- One of two supports, 52 mm apart, that hold the root of a drone's arm between two frame plates.
- Datum: the arm's axis.
- Arm: aluminium tube, 40 mm across flats, corner radius 15 mm. It is pushed in lengthwise through both supports, and must end up without play.
- Plates: inner faces 23 mm above and below the axis. Each has 4.5 mm holes for M4 screws 25 mm to either side; the upper, 3 mm thick, also has a 6.5 mm hole over the axis.
- An M3 screw comes down through that hole. In one support it also enters the tube to fix its place; in the other it holds the body's cover.
- Length along the arm: at most 14 mm, to stay inside the plate's edge.
- Worst load: 147 N of lift, 718 mm from the inner support, puts 147 x 718 / 52 = 2.0 kN upward on the outer one.
- Outdoors, with spray about. 36,000 a year.

At 36,000 a year a die casting in A380 pays. The block is 60 x 46 x 8 mm and fills the space between the plates, so the 2.0 kN presses straight on the upper one.

A cast bore needs draft, and would touch the tube only along a line. It is therefore cast 0.4 mm small all round and broached to 40.15 mm. Lead-ins on both faces guide the tube through one seat into the next.

The play goes with a 2 mm slit on one side, 10 mm above the axis. The upper M4 screw there passes freely through the part above the slit and threads in below it, so the screw that holds the plate also closes the seat on the tube.

A 6 mm boss, 2.5 mm high, stands in the plate's middle hole. It locates the plate and is tapped M3 right through to the bore. The seat is tumbled and painted, with bore and threads left bare.

CAD program (CadQuery, mm):

```python
"""Arm seat."""

import cadquery as cq

DRAFT = 1
CAST_STOCK = 0.4
CLEAR = {3: 3.4, 4: 4.5, 5: 5.5}
SEAT_W, SEAT_H, SEAT_T, SEAT_BORE, SEAT_LEAD_IN = 60, 46, 8, 40.15, 0.8
SEAT_SCREW_Y = 25
SEAT_THREAD = 10
SEAT_BOSS_D, SEAT_BOSS_H = 6, 2.5  # pilots the top plate and holds the root screw or the canopy's top screw
SLIT_Z, SLIT_W = 10, 2
INNER_R = 15
raw = False


def rounded_square(size, radius):
    return cq.Sketch().rect(size, size).vertices().fillet(radius).reset()


cast_bore = SEAT_BORE - 2 * CAST_STOCK
profile = (
    cq.Sketch()
    .rect(SEAT_W, SEAT_H)
    .vertices()
    .fillet(1.5)
    .reset()
    .rect(cast_bore, cast_bore, mode="s")
    .vertices(cq.selectors.BoxSelector((-SEAT_BORE / 2, -SEAT_BORE / 2, -1), (SEAT_BORE / 2, SEAT_BORE / 2, 1)))
    .fillet(INNER_R - CAST_STOCK)
    .reset()
    .push([(SEAT_SCREW_Y, SLIT_Z)])
    .rect(20, SLIT_W, mode="s")
    .reset()
)
seat = cq.Workplane("YZ").placeSketch(profile).extrude(SEAT_T / 2, both=True, taper=DRAFT)
seat = seat.union(
    cq.Workplane("XY", origin=(0, 0, SEAT_H / 2 - 1)).circle(SEAT_BOSS_D / 2).extrude(SEAT_BOSS_H + 1)
)
for side in (1, -1):  # lead-ins
    seat = seat.cut(
        cq.Workplane("YZ", origin=(side * SEAT_T / 2, 0, 0))
        .placeSketch(rounded_square(SEAT_BORE + SEAT_LEAD_IN, INNER_R + SEAT_LEAD_IN / 2))
        .extrude(-side * 2, taper=25)
    )
if not raw:
    seat = seat.cut(
        cq.Workplane("YZ").placeSketch(rounded_square(SEAT_BORE, INNER_R)).extrude(SEAT_T, both=True)
    )
    top = cq.Workplane("XY", origin=(0, 0, SEAT_H / 2))
    bottom = cq.Workplane("XY", origin=(0, 0, -SEAT_H / 2))
    boss_top = cq.Workplane("XY", origin=(0, 0, SEAT_H / 2 + SEAT_BOSS_H))
    seat = (
        seat.copyWorkplane(top)
        .pushPoints([(0, -SEAT_SCREW_Y)])
        .hole(4, SEAT_THREAD)
        .copyWorkplane(bottom)
        .pushPoints([(0, -SEAT_SCREW_Y), (0, SEAT_SCREW_Y)])
        .circle(2)
        .cutBlind(SEAT_THREAD)
        .copyWorkplane(boss_top)
        .pushPoints([(0, 0)])
        .hole(3, SEAT_BOSS_H + 5)
        .copyWorkplane(top)
        .pushPoints([(0, SEAT_SCREW_Y)])
        .cboreHole(4, CLEAR[4], SEAT_H / 2 - SLIT_Z, SEAT_H / 2 - SLIT_Z + SLIT_W / 2 + SEAT_THREAD)
    )

result = seat
```
